Background: a robot's vertical lift runs in a housing that is open at the front. This part closes that front while the moving carriage reaches through it. Heights are from the housing's lower end, widths from its centre line.

- Housing front: 50 wide, 154 high, with M2 threads at ±22, heights 4, 76 and 148.
- A bearing head stands above height 154 and projects 2 in front of the housing.
- The carriage reaches through with two ribs, each from 8 to 18 off centre. Over the full travel they sweep heights 11 to 141.
- Between the ribs, the carriage runs 0.5 behind the housing's front face. Another moving part passes 3 in front of it.
- No load except a touch by hand.
- Four needed a year.

Only 3 mm is free in front of the housing, so the cover has to be flat and its screws flush. I cut it by laser from 2 mm 6061 sheet, which needs no tooling for four pieces a year. That leaves 1 mm to the part passing in front. The sheet takes the 1 mm deep cone of an M2 countersunk screw.

Two slots, each 11 mm wide, give the ribs 0.5 mm on either side. They run from height 6 to 145, so the ribs keep 5 mm below and 4 mm above at the ends of travel. A 15 mm web stays between them.

The plate is 153.5 mm high and stops 0.5 mm under the bearing head. The laser cuts the slots first; the six holes are then drilled and countersunk, and the cover is anodised black.

The part in CadQuery (millimetres):

```python
"""Lift cover.

The housing's lower end is at z = -61, so a height in the brief is z + 61. Its front face is at x = -69, its centre line at y = 0.
"""

import cadquery as cq

SIDES = (-1, 1)
CLEAR = {2: 2.4, 2.5: 2.9, 3: 3.4, 4: 4.5, 5: 5.5, 6: 6.6}
FLAT_HEAD = {2: 4.48, 3: 6.72}

BODY_FRONT, BODY_Y, BODY_Z = -69, 25, (-61, 93)
CHANNEL_END = -55
CARRIAGE_Y = 18
RIB_IN = 8
COVER_T, COVER_GAP = 2, 0.5
COVER_SLOT_Y, COVER_SLOT_Z, COVER_SLOT_R = (RIB_IN - COVER_GAP, CARRIAGE_Y + COVER_GAP), (CHANNEL_END, 84), 1  # for the carriage's two ribs
COVER_SCREWS = [(y, z) for y in (-22, 22) for z in (-57, 15, 87)]

cover = (
    cq.Workplane("XY")
    .box(COVER_T, 2 * BODY_Y, BODY_Z[1] - COVER_GAP - BODY_Z[0], centered=(False, True, False))
    .translate((BODY_FRONT, 0, BODY_Z[0]))
)

slots = (
    cq.Workplane("YZ", origin=(BODY_FRONT, 0, 0))
    .pushPoints([(side * sum(COVER_SLOT_Y) / 2, sum(COVER_SLOT_Z) / 2) for side in SIDES])
    .rect(COVER_SLOT_Y[1] - COVER_SLOT_Y[0], COVER_SLOT_Z[1] - COVER_SLOT_Z[0])
    .extrude(COVER_T)
    .edges("|X")
    .fillet(COVER_SLOT_R)
)

result = (
    cover.cut(slots)
    .copyWorkplane(cq.Workplane("YZ", origin=(BODY_FRONT + COVER_T, 0, 0)))
    .pushPoints(COVER_SCREWS)
    .cskHole(CLEAR[2], FLAT_HEAD[2], 90)
)
```
